A robot arm with its pedestal weighs about 1,525 kg and is moved by forklift. Each tine passes through two of these pockets in line, on either side of the arm.

- The tine is up to 100 mm wide and 45 high, and needs room to enter by eye.
- Each pocket bolts to an upright machined pad, 94 mm long and 78 high, with two M16 threads 56 mm apart on a level line through its middle.
- The weight may rest on two pockets only: 7.5 kN each, upward, at the middle of the tine.
- Pockets are removed and refitted on site with ordinary hex keys.
- Outdoor transport, rough handling.
- 12,000 a year.

A closed loop round the tine can't slip off, and rectangular tube is already that loop. So each pocket is a 130 mm length sawn from 150 × 100 × 10 mm S355 tube, with no welding.

Inside it is 130 × 80 mm. The M16 heads stand 16 mm into the tube, which leaves the tine 114 × 80.

The tine lifts the top wall, which has no holes. The outer wall hangs free, so the loop is a frame held at its back, and not a beam fixed at both ends. With the load furthest out, the frame sum gives the top wall's root 0.2875 × 7,500 × 140 over 2,167 mm³, or 139 MPa. If a jolt doubles the load it sees 278, and S355 yields at 355.

An 8 mm wall in S235 would see 0.289 × 7,500 × 142 over 1,387 mm³, or 222 MPa. That steel yields at 235 MPa, which leaves only 6% in hand, and a rough set-down would bend it.

The load acts up to 90 mm out from the pad and pries the pocket about the edge of its flat back, 35 mm from the screws. Each screw gets 7.5 × 90 / 35 / 2 = 9.6 kN, little for an M16.

Screws and key enter through a slot 32 mm high in the outer wall. Tumbling and powder coating follow.

The model, in CadQuery:

```python
"""Fork pocket. Its back lies on the pad at z = 0, and z points level out from there; x runs along the tine, and y is upright."""

import cadquery as cq

CLEAR = {3: 3.4, 4: 4.5, 5: 5.5, 6: 6.6, 8: 9, 10: 11, 12: 13.5, 16: 17.5, 20: 22}

POCKET_PITCH = 56
POCKET_TUBE, POCKET_LENGTH = (100, 150, 10, 15), 130  # height, depth, wall, corner; of S355, as S235 would yield under a jolt
POCKET_POINTS = [(-POCKET_PITCH / 2, 0), (POCKET_PITCH / 2, 0)]

height, depth, wall, corner = POCKET_TUBE

bore = (
    cq.Workplane("XY", origin=(0, 0, wall))
    .box(POCKET_LENGTH, height - 2 * wall, depth - 2 * wall, centered=(True, True, False))
    .edges("|X")
    .fillet(corner - wall)
)
holes = cq.Workplane("XY").pushPoints(POCKET_POINTS).circle(CLEAR[16] / 2).extrude(wall + 1)
# joins the two outer holes
window = cq.Workplane("XY", origin=(0, 0, depth)).slot2D(POCKET_PITCH + 32, 32).extrude(-(wall + 1))

pocket = (
    cq.Workplane("XY")
    .box(POCKET_LENGTH, height, depth, centered=(True, True, False))
    .edges("|X")
    .fillet(corner)
    .cut(bore)
    .cut(holes)
    .cut(window)
)

result = pocket
```
